One shaft ties the two diaphragms of an air-driven pump together. Datum: its middle, at mid-stroke.

It slides ±6 mm in two bearings with 12.2 mm bores, whose outer faces are at ±32 mm. The stroke ends when a plate on the shaft's end meets such a face. O-rings, 12 × 2 mm, sit in 15.5 mm glands from 21.8 to 24.5 mm each side, and hold 7 bar.

Between them the housing's bore is 12.3 mm. Spent air has to cross it at the middle, from a port 6 mm wide along the axis to a 7 mm hole opposite, at every position of the stroke.

Each end carries a 4 mm thick plate, clamped by an M6 stud that reaches 9 mm past the plate.

The pull is 1,370 N, about five cycles a second, in damp air. The shaft is pushed in through the O-rings. Quantity: 8,000 a year.

Damp air and running seals call for stainless steel; grade 303 turns well. The shaft is turned from bar and ground to 12 mm where it runs in the seals.

Its ends must stand 6 mm beyond the bearing faces at mid-stroke, which makes it 76 mm long.

An 8 mm waist lets the spent air round. It is at full depth for 11 mm and ramps up to 12 mm diameter at ±10 mm. At either end of the stroke 2.5 mm of the 6 mm port still faces the full depth, and the rest faces the ramp. The ramp's end then comes to 16 mm, well short of the seal at 21.8 mm. The waist is the weakest section: 1,370/50.3 = 27 MPa.

Each end is tapped M6, 12 mm deep, for the stud's 9 mm. The ends taper to 11 mm over 1.5 mm. A fitted O-ring's hole is 15.5 − 4 = 11.5 mm, so the shaft enters without cutting it.

CAD program (FreeCAD, mm):

```python
"""Shaft."""

import FreeCAD as App
import Part
from FreeCAD import Vector

SHAFT_D = 12
SHAFT_L = 76
WAIST_D = 8
WAIST_L = 20
WAIST_RAMP = 4.5
SHAFT_LEAD = 1.5
STUD_D = 6
STUD_THREAD = 12
STUD_HOLE = 16

r, end = SHAFT_D / 2, SHAFT_L / 2
profile = Part.makePolygon([
    Vector(0, 0, 0),
    Vector(WAIST_D / 2, 0, 0),
    Vector(WAIST_D / 2, 0, WAIST_L / 2 - WAIST_RAMP),
    Vector(r, 0, WAIST_L / 2),
    Vector(r, 0, end - SHAFT_LEAD),
    Vector(r - 0.5, 0, end),
    Vector(0, 0, end),
    Vector(0, 0, 0),
])
shaft = Part.Face(profile).revolve(Vector(0, 0, 0), Vector(0, 0, 1), 360)

top, down = Vector(0, 0, end), Vector(0, 0, -1)
shaft = shaft.cut(Part.makeCylinder(STUD_D / 2, STUD_THREAD, top, down))
# A 45 degree lead-in at the mouth of a hole.
shaft = shaft.cut(Part.makeCone(STUD_D / 2 + 0.3, STUD_D / 2, 0.3, top, down))
shaft = shaft.cut(Part.makeCylinder((STUD_D - 1) / 2, STUD_HOLE, top, down))

shaft = shaft.fuse(shaft.mirror(Vector(0, 0, 0), Vector(0, 0, 1)))

result = shaft
Part.show(result)
```
